Hair creeps along a vacuum's brush roller and winds itself into the bearings. Please close the gap at each end of the roller with one common part.

The nylon roller ends in flat flanges, 20 mm across. At the driven end a 16.5 mm fixed boss stands 1.5 mm from the flange, and a peg of 9.7 mm, which turns with the roller, passes through the gap. At the idle end a fixed 18 mm collar stands 1.2 mm away, with a fixed 8.8 mm spigot through the middle. The roller turns at 1,200 rpm on a small motor, so drag must stay slight. It floats endways by a few tenths and the air is full of dust. Two per robot, 120,000 a year.

Felt suits this gap. It may touch a fixed face lightly without squealing or taking much torque, and its fibres catch hair and dust before they reach the bearing.

Each washer is glued to the roller's flange and turns with it. It is 1 mm thick, which leaves 0.2 mm at the idle collar and 0.5 mm at the driven boss, so at most it brushes lightly against a fixed face when the roller floats. The outside is 20 mm, flush with the flange: it covers both fixed faces and offers hair no step to wind on. The 10.4 mm hole clears the thicker of the two shafts, the 9.7 mm peg, by about 0.35 mm all round, so the same washer fits either end.

A plain ring comes off a steel-rule die from strip felt, with no mould to pay for.

The part in CadQuery (millimetres):

```python
"""Felt washer."""

import cadquery as cq

FELT_D = 20
FELT_T = 1
JOURNAL_D = 10

washer = (
    cq.Workplane("XY")
    .circle(FELT_D / 2)
    .circle((JOURNAL_D + 0.4) / 2)
    .extrude(FELT_T)
)

result = washer
```
